Design the lid over the service opening through which a robot's base motor is lifted out.

The opening, 160 × 104 mm, lies in the sloping back of a cast housing. Round it is a milled recess of 186.8 × 130.8 mm with 8.4 mm corners, which leaves a seat about 13 mm wide. Measured from its centre, the seat has M3 threads at x = -86, 0 and 86, y = ±58. The casting's surface falls away to both sides, so the recess is 4.4 mm deep along the middle and only 3 mm at the long edges. Nothing may stand proud of it.

Dust and coolant mist must stay out, so the fitters set the lid on sealant. They must be able to get it off again without prising at the paint. It carries no load beyond a leaning hand. We build 150 robots a year, with one lid each.

The recess is 3 mm deep at its shallowest, and that sets the thickness: a flat 3 mm plate lies flush at the long edges and a little below the surface in the middle. Nothing has to be formed, so the lid is laser-cut from 5052 sheet, which needs no tool.

It measures 186 × 130 mm with 8 mm corners, which leaves 0.4 mm all round for paint and sealant. Six 3.4 mm holes match the threads and are countersunk, since any raised head would stand proud.

Sealant holds such a lid fast. Two M4 threads at x = ±86.5, on the centre line, take jacking screws. They press on the middle of the 13 mm seat, not over the opening, and lift the lid evenly. In 3 mm of plate an M4 has about four turns of thread, enough to break a bead of sealant.

The part in CadQuery (millimetres):

```python
"""Motor lid."""

import cadquery as cq

CLEAR = {3: 3.4}
JACK = 4  # tapped holes by which screws lift a flush lid off its sealant
LID_T, LID_RIM = 3, 13  # the lids lie flush
MOTOR_LID = (186, 130)


def lid_screws(size):
    return [(x * (size[0] / 2 - 7), y * (size[1] / 2 - 7)) for x in (-1, 0, 1) for y in (-1, 1)]


def make_lid(size):
    return (
        cq.Workplane("XY")
        .box(size[0], size[1], LID_T, centered=(True, True, False))
        .edges("|Z")
        .fillet(8)
        .faces(">Z")
        .workplane(origin=(0, 0, LID_T))
        .pushPoints(lid_screws(size))
        .cskHole(CLEAR[3], 2 * 1.14 * 3, 90)
        .faces(">Z")
        .workplane(origin=(0, 0, LID_T))
        .rarray(size[0] - LID_RIM, 1, 2, 1)
        .hole(JACK)
    )


result = make_lid(MOTOR_LID)
```
